This piece joins the two bars of a microscope stand. One is an upright post, the other a horizontal boom that passes beside it at a right angle; both are 36.9 mm in diameter. The boom has a flat 16 mm from its axis, on the side away from the post, and a keyway 5.6 mm wide and 3.5 mm deep underneath.

An M10 hand screw must clamp each bar separately: one bears on the post from behind, the other on the boom's flat. With its clamp loose the boom must slide but not roll. The piece rests on a 61 mm collar on the post and swings on it. At full reach the boom loads it with 26 N m. Indoor use; 3,000 a year.

Both hand screws lie on one line through post and boom, so the block is a cylinder along that line: 60 mm in diameter and 106.5 mm long, turned from 6061 aluminium bar. Two 37 mm bores cross it at right angles, 42 mm apart, which leaves 5 mm of metal between them and 0.1 mm of play on each bar.

Each bore is up to 60 mm long, but only 47 mm along the lines where a tilting bar bears, so 26 N m becomes a pair of forces of about 26 / 0.047 = 550 N at its ends, which is light for aluminium.

The ends are tapped M10 through to the bores, with 15 mm of thread on the post's side and 12.5 mm on the boom's. An M8 hole from below, through the 11.5 mm wall, takes a dog-point screw that runs in the keyway and stops roll. The block is anodised, for wear where the bars slide.

CAD program (CadQuery, mm):

```python
"""Cross block. Y is up; Z runs from the post's axis, level with the boom, toward the boom."""

import cadquery as cq

BAR_BORE = 37
BOOM_OFF = 42
BOOM_FLAT = 16
BLOCK_D, BLOCK_WALL = 60, 15
BLOCK_FRONT, BLOCK_BACK = BOOM_OFF + BOOM_FLAT + BLOCK_WALL, -BAR_BORE / 2 - BLOCK_WALL
BLOCK_HOLE_D = 10
KEY_HOLE_D = 8

block = (
    cq.Workplane("XY", origin=(0, 0, BLOCK_BACK))
    .circle(BLOCK_D / 2)
    .extrude(BLOCK_FRONT - BLOCK_BACK)
    .faces("<Z or >Z")
    .chamfer(1)
)

post = cq.Workplane("XZ").circle(BAR_BORE / 2).extrude(BLOCK_D / 2 + 1, both=True)
boom = (
    cq.Workplane("YZ", origin=(0, 0, BOOM_OFF))
    .circle(BAR_BORE / 2)
    .extrude(BLOCK_D / 2 + 1, both=True)
)

# The threaded holes run from the outside into the bores
back_hole = cq.Workplane("XY").circle(BLOCK_HOLE_D / 2).extrude(BLOCK_BACK - 1)
front_hole = (
    cq.Workplane("XY", origin=(0, 0, BOOM_OFF))
    .circle(BLOCK_HOLE_D / 2)
    .extrude(BLOCK_FRONT - BOOM_OFF + 1)
)
key_hole = (
    cq.Workplane("XZ", origin=(0, 0, BOOM_OFF))
    .circle(KEY_HOLE_D / 2)
    .extrude(BLOCK_D / 2 + 1)
)

result = block.cut(post).cut(boom).cut(back_hole).cut(front_hole).cut(key_hole)
```
